- A sprung electrical contact that makes and breaks by itself when a grid assembly is lowered in or lifted out.
- Datum: axis of a 9 mm rod, and the floor of a slot in its end. The slot is 7.2 mm wide and 1 mm deep, with an M3 thread at its centre.
- A ceramic sleeve, 13 mm across, ends 0.5 mm below the slot's floor.
- The other contact is the flat end of a hexagon post, 5.5 mm across flats. Its axis is 29.3 mm from the rod's, in line with the slot. It comes straight down and stops 5.5 mm above the slot's floor.
- Contact force 1 to 6 N; current up to 0.6 A. The post may creep sideways by some tenths of a millimetre.
- Vacuum, several hundred degrees.
- 240 a year.

Heat rules out copper alloys as a spring, so the tab is spring-temper nickel alloy strip, 7 × 0.4 mm, laser cut and bent twice. How well it holds its force after long running is still to be tested.

The foot lies in the slot under an M3 screw. A 30° arm, 9 mm long, and its two bends lift the contact flat by 5.1 mm; with the strip's own 0.4 mm, its top meets the post at 5.5 mm. The inside bend radius is 2 mm, five thicknesses.

Free, the flat stands 1.8 mm higher. The post's near edge is 22 mm from the edge of the rod, so a straight strip would give 3EIδ/L³ ≈ 3.9 N; the cranked arm makes it softer, about 3.5 N. The stress at the rod's edge is then 3.5 × 22 / 0.187 ≈ 410 MPa.

The flat runs 3.7 mm past the post's axis, so the post can creep without leaving it.

The part in build123d (millimetres):

```python
"""Contact tab, drawn as it sits pressed under its post. Bend it so that the free flat stands 1.8 mm higher at the post."""

from build123d import *

CLEAR = {2.5: 2.9, 3: 3.4, 4: 4.5, 5: 5.5}
TAB_W, TAB_T, TAB_BEND, TAB_ANGLE, TAB_FLATS, TAB_TAIL, TAB_SCREW = 7, 0.4, 2, 30, (11, 9, 17), 5, 3
TAB_MID = TAB_BEND + TAB_T / 2

with BuildPart() as p:
    with BuildLine(Plane.XZ):
        foot = Line((-TAB_TAIL, TAB_T / 2), (TAB_FLATS[0] - TAB_TAIL, TAB_T / 2))
        root = JernArc(foot @ 1, (1, 0), TAB_MID, TAB_ANGLE)
        arm = PolarLine(root @ 1, TAB_FLATS[1], TAB_ANGLE)
        knee = JernArc(arm @ 1, arm % 1, TAB_MID, -TAB_ANGLE)
        PolarLine(knee @ 1, TAB_FLATS[2], 0)
    with BuildSketch(Plane.YZ.offset(-TAB_TAIL)):
        Rectangle(TAB_W, TAB_T, align=(Align.CENTER, Align.MIN))
    sweep()
    Hole(CLEAR[TAB_SCREW] / 2)

result = p.part
```
